Two of these are wanted a year, each to turn one leg of a walking robot from a chain sprocket inside the body. Distances run from its inner end.

- Two 6 mm ball bearings, 5 mm wide, centred at 3.6 and 43.4.
- A sprocket, 10 mm long, from 18.5 to 28.5. Its D bore, 5.54 mm over the flat, goes on from the inner end and must stop there by itself.
- A felt seal rubs from 46.1 to 47.1.
- The leg's hub has a D bore, 5.53 mm over the flat, from 79.7 to its floor at 93.7. One M3 screw through the floor draws it on. Its flat points the same way as the sprocket's.
- A 0.7 mm E-clip for a 5 mm groove sits at 7.6 and holds the shaft both ways.
- A landing puts 52 N upward at 89.2, with 2.9 N m, and 215 N of chain pull crosswise at 27.1.

Bearings and felt need a hard, smooth 6 mm surface, and linear shafting is sold that way: hardened, ground and chromed. I cut it to 93.7 mm.

The worst bending is under the chain: 215 × 23.5 × 16.3 / 39.8 = 2070 N mm, and 1410 from the foot square to it. On 19 mm³ that is 132 MPa, with about 70 MPa of shear: modest for this steel.

Two flats are ground in one plane, 5.5 mm over the flat. The inner one is 28.5 mm long, and its end stops the sprocket in place. The outer one is 15 mm, 1 mm more than the hub's bore is deep. Between them the shaft stays round for the outer bearing and the felt.

The clip's groove lies beside the inner bearing, where no torque passes. The hub's end is tapped M3, 8 mm deep. The inner end's 0.8 mm chamfer is deeper than the flat, so the flat also leads the sprocket on.

The model, in build123d:

```python
"""End shaft B."""

from build123d import *

HUB = 19
HUB_BORE_DEPTH = 14  # the shaft's end is drawn onto the floor of a D bore by one screw
MIDDLE_LEG_OUT, END_LEG_OUT = 105, 130  # leg planes from the body's middle; the middle legs pass inside the end legs
BODY_W = 180
SKIN = 1
INSIDE_Y = BODY_W / 2 - SKIN
M3 = 3
M3_CORE = 2.5
THREAD_RUNOUT = 2
LEAD_IN = 0.3
PLATE_T = 6
CHAIN_BAY = 37
LID_PLAY = 0.2
PLATE_OUT = INSIDE_Y - LID_PLAY - PLATE_T
RAIL_OUT = PLATE_OUT - CHAIN_BAY - PLATE_T
FLANGE_W = 1.1
SHAFT_D, SHAFT_CHAMFER, SHAFT_START = 5.99, 0.5, RAIL_OUT + 1
SHAFT_FLAT, HUB_FLAT_L, SHAFT_THREAD = 2.5, HUB_BORE_DEPTH + 1, 8
INNER_CHAMFER = SHAFT_CHAMFER + LEAD_IN  # deeper than the flat, so that the flat too has a lead-in for the sprockets
RAIL_RACE, PLATE_RACE = RAIL_OUT + PLATE_T + FLANGE_W, PLATE_OUT - FLANGE_W
TOOTH_W = 2.8
SPROCKET_L = 10
BOSS_END = SPROCKET_L - TOOTH_W / 2
STACK_START = (RAIL_RACE + PLATE_RACE - 3 * SPROCKET_L) / 2
CENTRE_CHAIN = STACK_START + SPROCKET_L + BOSS_END
OUTER_CHAIN = STACK_START + 2 * SPROCKET_L + BOSS_END
CLIP_T = 0.7
CLIP_PLAY = 0.2
CLIP_OUT = STACK_START - CLIP_PLAY - CLIP_T
GROOVE_D, GROOVE_W, GROOVE_START = 4.96, 0.75, CLIP_OUT - SHAFT_START  # 5 h11, next to the rail's bearing, where the shaft carries no torque
DOWN = (Align.CENTER, Align.CENTER, Align.MAX)
UP = (Align.CENTER, Align.CENTER, Align.MIN)


def tapped_hole(depth):
    """A blind M3 hole below z = 0: the thread, and the core hole past it."""
    with BuildPart() as hole:
        Cylinder(M3 / 2, depth, align=DOWN)
        Cylinder(M3_CORE / 2, depth + THREAD_RUNOUT, align=DOWN)
    return hole.part


def turned(profile):
    """A solid of revolution about z, from (radius, z) corners."""
    with BuildPart() as body:
        with BuildSketch(Plane.XZ):
            Polygon(*profile, align=None)
        revolve(axis=Axis.Z)
    return body.part


def ring(d, bore, length):
    return turned([(bore / 2, 0), (d / 2, 0), (d / 2, length), (bore / 2, length)])


def shaft_sizes(leg_out, chain):
    """A shaft's length, and that of its inner flat, whose end places the outermost sprocket."""
    return leg_out - HUB / 2 + HUB_BORE_DEPTH - SHAFT_START, chain + TOOTH_W / 2 - SHAFT_START


SHAFTS = {"Middle shaft": shaft_sizes(MIDDLE_LEG_OUT, OUTER_CHAIN), "End shaft": shaft_sizes(END_LEG_OUT, OUTER_CHAIN), "End shaft B": shaft_sizes(END_LEG_OUT, CENTRE_CHAIN)}


def shaft(length, flat_l):
    """Round in the outer bearing and its felt; both flats lie in one plane."""
    with BuildPart() as rod:
        Cylinder(SHAFT_D / 2, length, align=UP)
        chamfer(rod.edges().sort_by(Axis.Z)[0], INNER_CHAMFER)
        chamfer(rod.edges().sort_by(Axis.Z)[-1], SHAFT_CHAMFER)
        with Locations((0, 0, GROOVE_START)):
            add(ring(2 * SHAFT_D, GROOVE_D, GROOVE_W), mode=Mode.SUBTRACT)
        with Locations((SHAFT_FLAT + SHAFT_D / 2, 0, 0)):
            Box(SHAFT_D, SHAFT_D, flat_l, align=UP, mode=Mode.SUBTRACT)
        with Locations((SHAFT_FLAT + SHAFT_D / 2, 0, length)):
            Box(SHAFT_D, SHAFT_D, HUB_FLAT_L, align=DOWN, mode=Mode.SUBTRACT)
        with Locations((0, 0, length)):
            add(tapped_hole(SHAFT_THREAD), mode=Mode.SUBTRACT)
    return rod.part


result = shaft(*SHAFTS['End shaft B'])
```
